- Inside a chain guard, holds the cover at its distance from the plate behind it while a bolt pulls the two together.
- The cover's inner face must end up 45 mm from the plate. That squeezes a 3 mm foam gasket under the guard's rim to 2 mm.
- Bolt: M6, through the cover into the plate; its clamp force is about 5 kN.
- Positions, on the line between two chain wheels 216 mm apart: 72 and 142 mm from the first. The wheels are 117 mm across their teeth, and the second may move 2 mm closer.
- The chain's two runs leave 42 mm free to each side of that line.
- The guard is full of grease; cover and plate are 304.
- 120 a year.

Without a post the bolt would dish the cover and crush the foam. A plain length of tube round the bolt stops both, and its length alone sets the squeeze: 45 mm, sawn square.

The tube is 14 mm outside with a 3.5 mm wall, so its 7 mm bore passes the M6 bolt freely. The ring bears 5,000 / 115 = 43 MPa, well within what 304 takes.

Room is tight only toward the wheels. At 72 mm the post's side stands 6.5 mm off the first wheel's teeth. At 142 mm it keeps 6.4 mm from the second when that is moved closest. The chain's runs are far away.

It is welded to the cover, so it comes off with it and can't drop into the grease. Sawn stock needs no turning, since both ends only bear flat.

The part in CadQuery (millimetres):

```python
"""Guard post."""

import cadquery as cq

GASKET_T = 2
GUARD_H = 43
GUARD_POST_D = 14
GUARD_POST_WALL = 3.5

d = GUARD_POST_D
wall = GUARD_POST_WALL
length = GASKET_T + GUARD_H

result = cq.Workplane("XY").circle(d / 2).circle(d / 2 - wall).extrude(length)
```
